This hollow shaft carries one brush half of a pool robot and turns round a fixed motor can, up to 48 mm across. Places are distances from the robot's middle. A 45 × 58 × 7 bearing at 11.5 mm supports its inner end. The can ends at 108.5 mm. From 111.5 to 121 mm a coupling block of 18 × 22 mm drives it and must be free to slide by 1 mm each way along its 18 mm side. An 8 mm spindle, with a flat that leaves 7 mm, starts at 123 mm; the flat ends at 134.8 mm, and a collar follows at 137.8 mm. The core must turn this spindle with up to 1 N m at 100 rpm. A rubber brush is stretched over the outside, and needs the radius from 33 to 43 mm. Water and sand get in. 40,000 are made a year.

It is a long tube with a drive end, which one long core can mould in ABS. The outside tapers from 64 to 61.6 mm, so it leaves the mould and the rubber slides on from the thin end. Two grooves there key the rubber. The wall is about 3.7 mm along most of the length.

A drafted bore can't hold a bearing evenly. So the seat has 18 narrow ribs without draft, which grip the ring by 0.045 mm a side.

At the outer end a socket of 20 × 22.2 mm takes the coupling: 1 mm free each way along one side, and only 0.1 mm along the other, which carries the torque. Behind it a hub with a flat in its bore turns the spindle over 11 mm. At 1 N m the flat's edge sees at least 38 MPa, which is close to what ABS bears, so a jam has to be tested. A cross of thin ribs ties this hub to the socket's walls.

The end web stops 0.8 mm before the collar, so the roller can float. Six 7 mm holes in it let water and sand out.

The part in CadQuery (millimetres):

```python
"""Roller core. It turns the spindle by its flat, and both run as one shaft in the roller's and the spindle's bearing."""

import math
import cadquery as cq


def rise(height, degrees):
    return abs(height) * math.tan(math.radians(degrees))


def cone(r, z0, z1, draft, at=(0, 0)):
    """Radius r at z0; it narrows toward z1 by the draft, or widens if that is negative."""
    up = cq.Vector(0, 0, math.copysign(1, z1 - z0))
    return cq.Workplane(obj=cq.Solid.makeCone(r, r - rise(z1 - z0, draft), abs(z1 - z0), cq.Vector(*at, z0), up))


def tapered(w, d, r, z0, z1, draft):
    """A rounded block, w by d at z0, that narrows toward z1 by the draft."""
    inset = rise(z1 - z0, draft)
    start = cq.Sketch().rect(w, d).vertices().fillet(r)
    end = cq.Sketch().rect(w - 2 * inset, d - 2 * inset).vertices().fillet(r - inset)
    return (
        cq.Workplane("XY", origin=(0, 0, z0))
        .placeSketch(start, end.moved(cq.Location(cq.Vector(0, 0, z1 - z0))))
        .loft(ruled=True)
    )


PRESS = 0.045  # a bearing seat is this much tight a side; the rings lie between shoulders, so a slack moulding does no harm
SEAT_LEAD = 0.4
SEAT_SHOULDER = 0.7
SHAFT_R, SHAFT_FLAT = 4, 3  # 8 mm shafts with a flat, 7 across


def d_bore(z0, z1, draft):
    """A bore for a flatted shaft, which opens toward z1 by the draft."""
    flat, grow = SHAFT_FLAT + 0.03, rise(z1 - z0, draft)
    beyond_flat = (
        cq.Workplane("XZ")
        .polyline([(flat, z0), (flat + grow, z1), (10, z1), (10, z0)])
        .close()
        .extrude(10, both=True)
    )
    return cone(SHAFT_R + 0.03, z0, z1, -draft).cut(beyond_flat)


SPINDLE_Z = (123, 171)
SPINDLE_FLATS = [(SPINDLE_Z[0], 134.8)]
CORE_Z, CORE_R = (11.5, 137), (32, 30.8)
ROLLER_BEARING, SEAT_RIBS = (45, 50, 58, 7), 18  # 6809
MOTOR_SHAFT_END = 121
SLIDER = (18, 22)
COUPLING_Z = (111.5, MOTOR_SHAFT_END)
COUPLING_FLOAT = 1
COUPLING_PLAY = 0.1
SOCKET = (SLIDER[0] + 2 * COUPLING_FLOAT, SLIDER[1] + 2 * COUPLING_PLAY)
CORE_WEB_Z, CORE_HUB_Z = CORE_Z[1] - 3, COUPLING_Z[1] + 0.5

(z0, z1), seat, (w, d), mouth = CORE_Z, ROLLER_BEARING[2] / 2 - PRESS, SOCKET, COUPLING_Z[0] + 0.3
floor = z0 + ROLLER_BEARING[3]

core = (
    cq.Workplane("XZ")
    .polyline([
        (seat + 0.25 + SEAT_LEAD, z0), (CORE_R[0], z0), (CORE_R[1], z1), (0, z1), (0, CORE_WEB_Z),
        (seat - 1.8, CORE_WEB_Z), (seat - SEAT_SHOULDER, floor), (seat + 0.15, floor), (seat + 0.25, z0 + SEAT_LEAD),
    ])
    .close()
    .revolve(360, (0, 0, 0), (0, 1, 0))
)

# they grip the bearing, so that the bore can have draft
rib = (
    cq.Workplane("XZ")
    .polyline([(seat, floor), (seat, z0 + 1), (seat + 0.4, z0 + 0.3), (seat + 0.4, floor)])
    .close()
    .extrude(0.8, both=True)
)
for k in range(SEAT_RIBS):
    core = core.union(rib.rotate((0, 0, 0), (0, 0, 1), 360 * k / SEAT_RIBS))

core = (
    core
    .union(tapered(w + 4, d + 4, 3, mouth, CORE_WEB_Z + 1, -0.6))
    .cut(tapered(w, d, 1, COUPLING_Z[0], CORE_WEB_Z, 0.6))
    .cut(tapered(w + 1.6, d + 1.6, 1.8, mouth, mouth + 1, 40))
    .union(cone(SHAFT_R + 2.4, CORE_HUB_Z, CORE_WEB_Z + 1, -0.6))
)
for size in ((w + 2, 1.6), (1.6, d + 2)):
    core = core.union(tapered(*size, 0.4, CORE_HUB_Z, CORE_WEB_Z + 1, -0.6))

core = (
    core
    .cut(d_bore(SPINDLE_Z[0] + 6, CORE_HUB_Z, 0.55))
    .cut(d_bore(SPINDLE_Z[0] + 6, z1, 0.55))
    .cut(cone(SHAFT_R + 0.03, SPINDLE_FLATS[0][1] - 0.5, z1, -0.55))
    .cut(cone(SHAFT_R + 0.7, z1, z1 - 0.7, 45))
)

drains = (
    cq.Workplane("XY", origin=(0, 0, CORE_WEB_Z - 1))
    .polarArray(22, 0, 360, 6)
    .circle(3.5)
    .extrude(z1 - CORE_WEB_Z + 1)
)
core = core.cut(drains)

for side in (1, -1):  # keys
    core = core.cut(cone(2, z1 - 22, z1, -1.2, (0, side * (CORE_R[1] + 0.9))))

result = core
```
